In a portable mixer for 208-litre drums, this part carries two impellers down into water, detergents or solvents and turns them at 1,725 rpm. Measured from its top end, a rigid coupling with a 12.7 mm bore holds the first 31.5 mm with M6 set screws at 11.5 and 25.5 mm, and the impeller hubs, also bored 12.7 mm, have their blade pins at 477.5 and 861.5 mm; each hub grips with one cup-point screw, and the lower one must be able to move up by 40 mm. It sees up to 4.5 N·m, 60 N of upward thrust from each impeller and 10 N of side force at the lower one, which weighs about 0.1 kg, and as one person carries the mixer it may weigh 1 kg at most; yearly need 1,000.

A long shaft held only at its top must be light and still survive its whirl. I use 316 bar, 864 mm long, skimmed and then ground to Ø12.67 mm so that the hubs slide on with 0.03 mm of play.

**Strength:** the side force bends it to 10 × 830/200 = 42 N/mm² at the coupling's mouth.

**Whirl:** its stiffness at the lower hub is 3EI/L³ = 1.3 N/mm. With about 0.3 kg acting there it whirls near 600 rpm, so it runs above that speed and must pass it quickly. Staying below whirl at 1,725 rpm would take a bar of about 30 mm, over five times the weight and far over 1 kg.

**Flat:** one flat, 1 mm deep and 24 mm long, takes the coupling's screws. It starts 6 mm from the end, so a slightly slack screw still catches the shaft. It stops 1.5 mm inside the coupling, which leaves the full round where bending is greatest.

The rest is plain, so the hubs can be fixed at any height.

The model, in OpenSCAD:

```openscad
// Mixing shaft; z = 0 is its lower end, and the coupling's end is at z = SHAFT_L.

$fn = 96;

SHAFT_D = 12.7;
SHAFT_L = 864;
SHAFT_PLAY = 0.03;
SHAFT_CHAMFER = 0.5;
FLAT_DEPTH = 1;
FLAT_X = SHAFT_D / 2 - FLAT_DEPTH;
FLAT_FROM = 6;                          // from the top end down
FLAT_L = 24;

module chamfered_cylinder(r, h, c) {
    rotate_extrude()
        polygon([
            [0, 0], [r - c, 0], [r, c],
            [r, h - c], [r - c, h], [0, h]
        ]);
}

module shaft() {
    difference() {
        chamfered_cylinder((SHAFT_D - SHAFT_PLAY) / 2, SHAFT_L, SHAFT_CHAMFER);
        // Flat for the coupling's set screws
        translate([FLAT_X, -SHAFT_D / 2, SHAFT_L - FLAT_FROM - FLAT_L])
            cube([2, SHAFT_D, FLAT_L]);
    }
}

shaft();
```
